In each pole of a motor relay's terminal block, one M4 screw clamps a supply wire and a relay pin side by side. I need the metal base that they are clamped against and that carries 4 A from one to the other.

From the screw's axis:
- The screw has 0.7 mm pitch and is tightened to 1.7 N m. Its clamp plate is 9 mm wide and 8.4 long.
- The 2 mm copper pin lies 3.1 mm to one side, the 1 to 6 mm² copper wire on the other.
- The base slides into a plastic bay 11.3 mm wide, between ledges that leave a 1.3 mm high slot along both sides and 9.2 mm free between them.
- A stop stands 4.5 mm behind; a cover closes the bay 5.7 mm in front.
- Below the slot, 5.8 mm is free.

Closed cabinet, -20 to 55 °C, 690 V. Three go in each relay, so 600,000 a year.

The slot sets the thickness: a 1.2 mm plate slides into 1.3 mm. That is too thin for the screw, since 1.2 mm holds only 1.7 turns of an M4 thread. A collar drawn 1.2 mm down from the plate doubles this to 2.4 mm, or 3.4 turns, without a separate nut. At 5.2 mm diameter it passes between the ledges.

Brass C260 suits this because it draws without splitting and conducts well. The link is stamped, tapped and then tinned, so the faces under the copper wire and pin stay clean.

The plate is 11 mm wide and 9.9 long. Its corners meet the bay's walls before it can turn with the screw. It reaches 4.3 mm behind the screw and 5.6 in front, which fills the room between stop and cover and supports the whole clamp plate.

Beside the hole the current crosses 5.9 x 1.2 = 7.1 mm², or 0.6 A/mm² at 4 A.

CAD program (OpenSCAD, mm):

```openscad
// Line link.

$fn = 96;

POWER_T = 1.2;
LINK_OUTLINE = [[-5.5, 4.3], [-5.5, -5.6], [5.5, -5.6], [5.5, 4.3]];
LINK_R = 0.6;
THREAD = 4;
COLLAR_H = 1.2;

eps = 0.01;

// A drawn and tapped collar under a plate whose top is z = 0; together they hold three turns.
// The plate is the module's child.
module tapped_collar(thread, thickness, height) {
    difference() {
        union() {
            children();
            translate([0, 0, -thickness - height])
                cylinder(d = thread + thickness, h = height + thickness / 2);
        }
        translate([0, 0, -thickness - height - eps])
            cylinder(d = thread, h = thickness + height + 2 * eps);
    }
}

tapped_collar(THREAD, POWER_T, COLLAR_H)
    translate([0, 0, -POWER_T])
        linear_extrude(POWER_T)
            offset(r = LINK_R) offset(delta = -LINK_R)
                polygon(LINK_OUTLINE);
```
